- Hangs a drone's water hose and tether from its spray lance, so that their weight acts under the middle of the rotors.
- Datum: lance axis, which lies almost level (2° nose down).
- Lance: 14 mm carbon tube. It must not be drilled or clamped hard, because it carries bending at this point.
- A closed snap hook of 4 mm wire, 12 mm wide inside, hangs 15.5 mm below the axis and stays on the lance.
- Load: 95 N downward, swinging fore and aft in flight.
- The hanger goes on over the tube's end before the end fitting.
- Used outdoors in spray.
- One per aircraft, 100 a year.

The weight pulls almost square to the tube, so a ring that bears on it carries the load without a clamp. Adhesive only has to stop the ring from sliding, turning or tipping.

That makes a flat part: 5 mm 6061 plate, laser-cut in one outline. The ring is 22 mm across, with a 14.2 mm hole that leaves 0.1 mm all round for adhesive. Bare aluminium that touches carbon corrodes in spray, so the plate is anodised after cutting, and 0.05 mm glass beads in the epoxy hold it off the tube. The coat adds only about 0.01 mm to the hole's wall, so the beads still fit the gap. The bond covers π × 14 × 5 = 220 mm². If the hose trails at 45°, its 95 N of weight comes with 95 N along the lance, which gives 0.43 MPa. Acting 15.5 mm below the axis, it also tips the ring: 95 × 15.5 / (π × 7² × 5) = 1.9 MPa more.

The eye's hole is 6 mm, so the 4 mm wire moves freely. The 4 mm of metal round it fits inside the hook's 12 mm width, and the shear is 95 / (2 × 4 × 5) = 2.4 MPa. Straight flanks run tangent from ring to eye, so the outline has no notch.

The part in FreeCAD (millimetres):

```python
"""Hose hanger. Glued on the lance, with the hook's eye under it."""

import math
import FreeCAD as App
import Part
from FreeCAD import Vector

BOND = 0.2  # epoxy with 0.05 glass beads, which keep the anodised plate off the carbon
HOOK_EYE_D = 6
HOOK_EYE_T = 5
LANCE_D = 14
HANGER_D = 22
HANGER_EYE_R = 7
HANGER_DROP = 15.5


def polar(r, angle):
    return (r * math.cos(math.radians(angle)), r * math.sin(math.radians(angle)))


slope = math.degrees(math.asin((HANGER_D / 2 - HANGER_EYE_R) / HANGER_DROP))
(ax, ay), (bx, by) = polar(HANGER_D / 2, -slope), polar(HANGER_EYE_R, -slope)
lower_right = Vector(bx, by - HANGER_DROP, 0)
upper_right = Vector(ax, ay, 0)
upper_left = Vector(-ax, ay, 0)
lower_left = Vector(-bx, by - HANGER_DROP, 0)
outline = Part.Wire([
    Part.LineSegment(lower_right, upper_right).toShape(),
    Part.Arc(upper_right, Vector(0, HANGER_D / 2, 0), upper_left).toShape(),
    Part.LineSegment(upper_left, lower_left).toShape(),
    Part.Arc(lower_left, Vector(0, -HANGER_DROP - HANGER_EYE_R, 0), lower_right).toShape(),
])
hanger = Part.Face(outline).extrude(Vector(0, 0, HOOK_EYE_T))
hanger = hanger.cut(Part.makeCylinder((LANCE_D + BOND) / 2, HOOK_EYE_T))
hanger = hanger.cut(Part.makeCylinder(HOOK_EYE_D / 2, HOOK_EYE_T, Vector(0, -HANGER_DROP, 0)))

result = hanger
Part.show(result)
```
